The hand lever of our bench shear needs a hub that joins its bar to the drive shaft. Datum is the shaft's axis. The shaft ends in a square, 15.96 mm across flats and 24.5 mm long, with an M8 thread in its end. A washer 23 mm across clamps the hub there. On the other side a disc spring, 40 mm across, presses on the hub with 950 N and needs a flat face.

The bar is 18 mm round S355 steel and never has to come off. It points straight out from the axis, square to two of the flats and level with the middle of the hub's thickness. The hand pulls 210 N at 469 mm from the axis, which makes 98 N m, a hundred times a day and always the same way; the return swing is light. The hub is in plain view. One per machine, 1,000 machines a year.

Since the bar stays on for good, I weld it, and choose S355 for the block to match. The block is milled from bar, reamed for the bar and broached for the square.

The hub is 53 mm across. That gives the disc spring a full face and leaves 15 mm of steel outside the square's corners. It is 25 mm thick, 0.5 mm more than the square is long, so the washer clamps the block and not the shaft's end.

From the hub the block tapers to a 25 mm square end, 79 mm from the axis. The bar enters a socket 40 mm deep, reamed to 18.02 mm, which lines it up before welding and shares the bending. A 2 mm bevel at the mouth lets the weld go in below the surface. There the bar carries 210 × (469 − 79) = 82 N m, or 143 MPa. It is painted after welding, with the fitting faces masked.

CAD program (CadQuery, mm):

```python
"""Lever block."""

from math import acos, cos, hypot, sin
import cadquery as cq

SQUARE = 16
BAR_D = 18
SOCKET_D = 18.02
BLOCK_R, BLOCK_L, BLOCK_T, SOCKET, WELD_BEVEL = 26.5, 79, 25, 40, 2


def block_outline():
    corner = (BLOCK_T / 2, BLOCK_L)
    length = hypot(*corner)
    taper = acos(corner[0] / length) - acos(BLOCK_R / length)
    x, y = BLOCK_R * cos(taper), BLOCK_R * sin(taper)
    return (
        cq.Workplane("XY")
        .moveTo(-x, y)
        .threePointArc((0, -BLOCK_R), (x, y))
        .lineTo(*corner)
        .lineTo(-corner[0], corner[1])
        .close()
    )


block = (
    block_outline()
    .extrude(BLOCK_T / 2, both=True)
    .faces(">Y")
    .workplane(origin=(0, BLOCK_L, 0))  # reamed socket, bevelled for the weld; the bead is not drawn
    .cskHole(SOCKET_D, BAR_D + 2 * WELD_BEVEL, 90, SOCKET)
    .cut(cq.Workplane("XY").box(SQUARE, SQUARE, BLOCK_T))
)

result = block
```
